- Keeps the hinged frame under a robot's cleaning rollers shut. A finger opens it to clear hair, perhaps weekly.
- Datum: floor under the robot's centre; x right, y ahead, z up, in mm.
- Frame corner: underside z 3, top z 5.4, rear edge at y −53.3 left of x −94.7 and at y −54.2 from there to x −90.
- Frame's hinge: along x, at y 18.5, z 8.5. The frame's rear swings down.
- Catch: a fixed ledge on the head's shell, top z 9, underside z 5.5, rear face y −54.2, from x −94.2 to −88.
- Holding force: 10 N when the robot is set down hard.
- Room: the head floats 6 up and 2 down. The chassis floor's edge is at y −57 from z 26 up. The opening in the cover below reaches y −62.
- Dust, hair, damp; must be easy to spot.
- 300,000 a year.

A snap that one finger can free needs a long, thin spring, but the frame is only 2.4 mm thick and lies 3 mm off the floor. The only free length is upward. So a post rises from a foot bonded under the frame, and a leaf hangs down beside it from a bridge at z 19.5.

The leaf is 4 mm wide, 1.55 mm thick and 15.5 mm long. Its barb takes 0.8 mm of the ledge, so 10 N gives about 3 MPa there. A pull of roughly 4 N at the lip on its foot frees it, straining the root by about 1.5%. The barb's sloping top lets the frame snap shut, which bends the leaf nearer its root and strains it by about 2%. Polycarbonate stands that repeatedly, but only if the root is rounded.

Leaf and post stay ahead of y −57, so they can rise past the chassis floor when the head floats up. The piece is moulded in bright lime, so the owner finds it.

The leaf's front face, which is stretched at each opening and closing, would crack at a sharp corner under the bridge, so it runs into the bridge with a radius of 0.8. The bridge swings down past the ledge as the frame opens. With its front face at y −53.3, like the post's, it would catch the ledge by about 0.1, so right of x −94.7 it is set back to y −54, which clears by about 0.6.

The tab points the way that it must be drawn, so a plain one would give a finger nothing to pull on: pressing it up bends the barb off the ledge but holds the frame shut, and pulling it down drives the barb further on. So the tab's last 1 mm reaches down to z 3 as a lip, and the underside of leaf and tab ahead of it lies at z 4, where a fingernail can hook in and draw the lip back. The leaf's foot goes back 1.6 mm while the barb comes free, and tips by about 9°. The lip's front face leans ahead by as much, so that the nail keeps its hold and can swing the frame down too. The lip doesn't hang below the frame, where a rug could drag it back and free the frame as the robot drives ahead.

The model, in CadQuery:

```python
"""Frame latch."""

import cadquery as cq

SLIGHT = 0.6
HEAD_Y = (-51, 12)
FRAME_Z = (3, 5.4)

LATCH_X, LATCH_ROOT, LEDGE_Z = (-97.5, -94.5, -90.5), (-55.6, 19.5), 9  # post from, leaf from, leaf to; the top of the leaf, which rises into the head's well; the shell's ledge


def make_frame_latch():
    """Bonded under the frame's corner. A leaf hangs beside its post; by the lip at the leaf's foot, 16 below the root, a fingernail draws the barb off the shell's ledge."""
    (x0, x1, x2), (y, top), z0, post = LATCH_X, LATCH_ROOT, FRAME_Z[0], HEAD_Y[0] - 2.3
    back, inner, tab, cleft, under = y - 0.95, y + 0.6, 3.1, x1 - 0.6, z0 + 1

    # the post and the bridge, narrowing towards +y
    upright = (
        cq.Workplane("ZX", origin=(0, inner, 0))
        .moveTo(z0 - 1.4, x0)
        .rect(top + 1 - (z0 - 1.4), cleft - x0, centered=False)
        .extrude(post - inner, taper=SLIGHT)
    )
    bridge = (
        cq.Workplane("ZX", origin=(0, inner, 0))
        .moveTo(top, x0)
        .lineTo(top + 1.4, x0)
        .tangentArcPoint((1, 1))
        .lineTo(top + 2.4, x2 - 1)
        .tangentArcPoint((-1, 1))
        .lineTo(top, x2)
        .close()
        .extrude(post - inner, taper=SLIGHT)
    )

    # sets the bridge back, so that it swings clear of the ledge
    setback = (
        cq.Workplane("XZ", origin=(0, post + 0.1, 0))
        .moveTo(x1 - 0.2, top - 1)
        .rect(x2 + 1 - (x1 - 0.2), 4, centered=False)
        .extrude(54 + post + 0.1, taper=SLIGHT)
    )

    foot = (
        cq.Workplane("ZX", origin=(0, post, 0))
        .moveTo(z0 - 1.3, x0 + 0.1)
        .rect(1.37, x1 - 0.7 - (x0 + 0.1), centered=False)
        .extrude(-47 - post, taper=SLIGHT)
    )

    leaf = (
        cq.Workplane("XZ", origin=(0, inner, 0))
        .moveTo(x1, under)
        .lineTo(x2, under)
        .lineTo(x2, top + 1.4)
        .tangentArcPoint((-1, 1))
        .lineTo(x0 + 1, top + 2.4)
        .tangentArcPoint((-1, -1))
        .lineTo(x0, z0 - 1.4)
        .lineTo(cleft, z0 - 1.4)
        .lineTo(cleft, top)
        .lineTo(x1, top)
        .close()
        .extrude(inner - back)
    )

    # rounds the leaf's stretched face into the bridge
    side_view = cq.Workplane("YZ", origin=(x1, 0, 0))
    root = (
        side_view.moveTo(inner - 0.1, top - 1)
        .lineTo(inner, top - 1)
        .lineTo(inner, top - 0.8)
        .tangentArcPoint((0.8, 0.8))
        .lineTo(inner + 0.9, top)
        .lineTo(inner + 0.9, top + 0.1)
        .lineTo(inner - 0.1, top + 0.1)
        .close()
        .extrude(x2 - x1)
    )

    # the tab, with a lip for a fingernail
    side_view = cq.Workplane("YZ", origin=(x1, 0, 0))
    lip = (
        side_view.moveTo(back, under)
        .lineTo(back, z0 + 2.6)
        .lineTo(back - tab, z0 + 1.5)
        .lineTo(back - tab, z0 + 0.5)
        .tangentArcPoint((0.5, -0.5))
        .lineTo(back - tab + 1.15, z0)
        .lineTo(back - tab + 1, under)
        .close()
        .extrude(x2 - x1)
    )

    barb = (
        cq.Workplane("YZ", origin=(x1, 0, 0))
        .polyline([
            (inner, LEDGE_Z + 0.05),
            (post - 0.1, LEDGE_Z + 0.05),
            (post - 0.1, LEDGE_Z + 0.6),
            (inner, LEDGE_Z + 4.2),
        ])
        .close()
        .extrude(x2 - x1)
    )

    return upright.union(bridge).cut(setback).union(foot).union(leaf).union(root).union(lip).union(barb)


result = make_frame_latch()
```
